- One at each end of a servo motor's magnet rotor. Metal is drilled out of it to balance the rotor, and it covers the magnets' ends.
- 600 a year, two to a motor.
- Shaft seat: 20.04 mm, ground steel, no key. The first ring stops against a 24 mm shaft collar.
- Axial room: 4 mm between that collar and the magnets; at the other end, 5 mm of seat beyond them.
- Radial room: the magnets end at 39.4 mm across and their bandage at 40; the stator's bore is 41 and must pass over.
- Speed up to 3500 rpm; rotor up to about 120 °C.
- Must not draw flux from the magnets' ends.

A steel ring would short-circuit flux at the magnets' ends, so this one is aluminium, 6061-T6. It also drills easily on the balancing machine. It is turned and parted off the bar, then faced.

The outside is 39 mm: it covers the magnets almost to their rim and stays inside the bandage. At 4 mm thick it fills the gap at the collar and offers metal to drill, and both ends can use the same ring.

The bore needs the most care, because aluminium grows faster than the shaft. Over 100 °C it gains about 0.024 mm on a 20 mm seat. The bore is therefore 19.98 mm to H7, which gives 0.06 mm of press at most and 0.039 mm at least. Some 0.015 mm is left hot in the loosest case. The tightest case stresses the bore to about 220 MPa, below the alloy's yield of 275 MPa. Both mouths have 0.5 mm chamfers, so the ring starts straight.

The part in CadQuery (millimetres):

```python
"""Balancing ring."""

import cadquery as cq

LEAD_IN = 0.5
ROTOR_SEAT_D = 20
BALANCE_D, BALANCE_T, BALANCE_BORE = 39, 4, ROTOR_SEAT_D - 0.02  # bore 0.06 under the seat, which is ground to 20.04, since aluminium grows more than steel

ring = (
    cq.Workplane("XY")
    .circle(BALANCE_D / 2)
    .circle(BALANCE_BORE / 2)
    .extrude(BALANCE_T)
    .edges("%CIRCLE")
    .edges(cq.selectors.RadiusNthSelector(0))
    .chamfer(LEAD_IN)
)

result = ring
```
